Finished strings of solar cells are laid in two trays side by side, and this stand holds the trays at the right height in the middle of a machine. Each tray is 1,970 mm long and 209 mm wide, and their undersides must lie 203 mm above the steel deck. Trays and strings together weigh about 30 kg. Turning gear on both sides leaves a width of 790 mm at deck level, but only 500 mm just below the trays. The deck takes M6 screws, which have to be reached from above once the stand is in place. Operators slide the trays off lengthwise. The hall is dry and clean. We need 100 stands a year.

The load is light but the stand is nearly 2 m long, so I fold a deep box from 1.5 mm DC01 and powder-coat it. No separate legs or frame are needed.

The top is 1,970 x 420 mm, so both trays lie fully on it with 2 mm to spare across. All four edges are folded down by almost 200 mm. The long sides become the legs and act as tall webs that keep the top from sagging along its length. The end walls stop 4.5 mm above the deck, so only the long sides stand on it.

Each long side ends in a 25 mm foot turned outward, where a long hex key reaches its screw. At about 467 mm over the feet, the stand clears the gear on both sides. Two M6 screws, diagonally opposite each other, stop it from shifting. Without holes in the feet the stand couldn't be screwed down, so each foot has one of 6.6 mm, at x = 800, y = 222.5 and at x = -800, y = -222.5, counted from the middle of the top. The top has no rim, so trays slide off.

The part in OpenSCAD (millimetres):

```openscad
// Tray stand. The origin is the middle of the top face, x runs lengthwise, and
// the deck lies at z = -height. WAIST, DECK_Z and STAND_TOP count from the hall floor.

$fn = 96;

WAIST = [765, 795];
SKIN_T = 1.5;
PANEL_R = 3;
CORNER_GAP = 0.2;
DECK_T = 20;
DECK_Z = WAIST[1] + DECK_T;
STAND_X = [3675, 5645];
STAND_WIDTH = 420;
STAND_TOP = 1018;
STAND_FOOT = 25;
FOOT_HOLE = 6.6;    // clears an M6 screw
FOOT_HOLE_X = 800;  // from the middle of the length

length = STAND_X[1] - STAND_X[0];
height = STAND_TOP - DECK_Z;
outer = PANEL_R + SKIN_T;
depth = height - outer;
ears = PANEL_R - CORNER_GAP;  // how far a leg reaches past each end of its bend

function arc(centre, r, from, to) =
    let (steps = $fn / 4)
    [for (i = [0 : steps])
        let (a = from + (to - from) * i / steps)
        centre + r * [cos(a), sin(a)]];

// A square bend of inside radius PANEL_R with its leg. The origin is the sharp
// outside corner; the sheet runs out to it along +x and folds up to y = height.
module flange(height) {
    lap = SKIN_T;  // runs back into the flat sheet
    centre = [-outer, outer];
    polygon(concat(
        [[-outer - lap, 0]],
        arc(centre, outer, -90, 0),
        [[0, height], [-SKIN_T, height]],
        arc(centre, PANEL_R, 0, -90),
        [[-outer - lap, SKIN_T]]
    ));
}

// The bend at the top edge, with its leg folded down
module top_flange(edge) {
    translate([edge, 0]) mirror([0, 1]) flange(depth);
}

// The leg alone, below the bend
module leg(edge) {
    translate([edge - SKIN_T, -depth]) square([SKIN_T, depth - outer]);
}

// A short end
module end_wall() {
    rotate([90, 0, 0]) {
        linear_extrude(STAND_WIDTH - 2 * outer, center = true)
            top_flange(length / 2);
        linear_extrude(STAND_WIDTH - 2 * outer + 2 * ears, center = true)
            leg(length / 2);
    }
}

// A long side, with its foot turned outwards and one screw hole in the foot.
// The other side is the same, turned half round, so the holes lie diagonally opposite.
module side_wall() {
    difference() {
        rotate([90, 0, 90]) {
            linear_extrude(length - 2 * outer, center = true)
                top_flange(STAND_WIDTH / 2);
            linear_extrude(length - 2 * outer + 2 * ears, center = true) {
                leg(STAND_WIDTH / 2);
                translate([STAND_WIDTH / 2 - SKIN_T, -height])
                    rotate(-90) flange(STAND_FOOT);
            }
        }
        translate([FOOT_HOLE_X, (STAND_WIDTH + STAND_FOOT) / 2, -height - 1])
            cylinder(d = FOOT_HOLE, h = SKIN_T + 2);
    }
}

union() {
    translate([-length / 2 + outer, -STAND_WIDTH / 2 + outer, -SKIN_T])
        cube([length - 2 * outer, STAND_WIDTH - 2 * outer, SKIN_T]);
    for (a = [0, 180]) rotate([0, 0, a]) {
        end_wall();
        side_wall();
    }
}
```
